- Closes a toy propeller's hub from above and keeps two folding blades on their pins.
- Datum: top of the hub's central post, on the rotor axis; heights upward.
- Post: 4.4 mm across, with a pilot hole for one 1.4 x 4 mm screw, whose head is 2.7 mm wide and 1.15 mm high.
- Pins: two, 7.5 mm each side of the axis, 2.8 mm thick lower down, rising 0.9 mm above the datum, the last 0.3 mm tapered.
- Blade eyes end 0.1 mm below the datum and must turn freely.
- The hub's plate below is an oval of 24 x 9.8 mm.
- Each blade pulls outward with about 15 N at 6,900 rpm; the cap should take half of it.
- Fingers and other blades brush over it. 400,000 a year.

If the pins stood alone they would lean outward under the blades, so this cap has to hold their upper ends as well as keep the blades on. Two sockets, 2.85 mm wide and 1.1 mm deep, take the tapered pin ends with a little depth to spare. The cap then rests on the post and doesn't pinch the blades.

ABS is strong enough: 7.5 N on a socket wall about 2.7 mm wide and 0.6 mm deep, below the pin's taper, is 5 MPa.

The outline repeats the hub's 24 x 9.8 mm oval, so both plates cover the eyes alike. The cap is 2.3 mm high and narrows to 21.6 x 7.4 mm at the top, which leaves no sharp edge to catch. The screw's head sits in a 3.0 mm recess over a 1.0 mm floor, and ends 0.15 mm below the top. Everything opens up or down, so a plain two-part mould makes it.

The model, in CadQuery:

```python
"""Hub cap. Its underside rests on the hub's post, the brief's datum, which is at z = 48.7 here."""

import cadquery as cq

THIN = 1.0
PIN_R = 7.5
SMALL = (1.4, 1.1, 1.7, 3.0, 3.2)
HUB_SIZE = (12, 4.9)
ROOT_Z = (45.8, 48.6)
ROOT_GAP = 0.1
HUB_TOP = 51
PIN_D = 2.8


def screw_seat(screw, outside, seat, top, draft=0.6):
    """The counterbore and clearance hole of a screw that goes in along z from outside."""
    counterbore = (
        cq.Workplane("XY", origin=(0, 0, seat))
        .circle(screw[3] / 2)
        .extrude(outside - seat, taper=-draft)
    )
    clearance = cq.Workplane("XY", origin=(0, 0, top)).circle(screw[2] / 2).extrude(seat - top)
    return counterbore.union(clearance)


z = ROOT_Z[1] + ROOT_GAP
cap = (
    cq.Workplane("XY", origin=(0, 0, z))
    .ellipse(*HUB_SIZE)
    .workplane(offset=1.2)
    .ellipse(HUB_SIZE[0] - 0.05, HUB_SIZE[1] - 0.05)
    .workplane(offset=0.7)
    .ellipse(HUB_SIZE[0] - 0.4, HUB_SIZE[1] - 0.4)
    .workplane(offset=HUB_TOP - z - 1.9)
    .ellipse(HUB_SIZE[0] - 1.2, HUB_SIZE[1] - 1.2)
    .loft(ruled=True)
)
pin_holes = (
    cq.Workplane("XY", origin=(0, 0, z))
    .pushPoints([(PIN_R, 0), (-PIN_R, 0)])
    .circle((PIN_D + 0.05) / 2)
    .extrude(1.1)
)

result = cap.cut(screw_seat(SMALL, HUB_TOP, z + THIN, z)).cut(pin_holes)
```
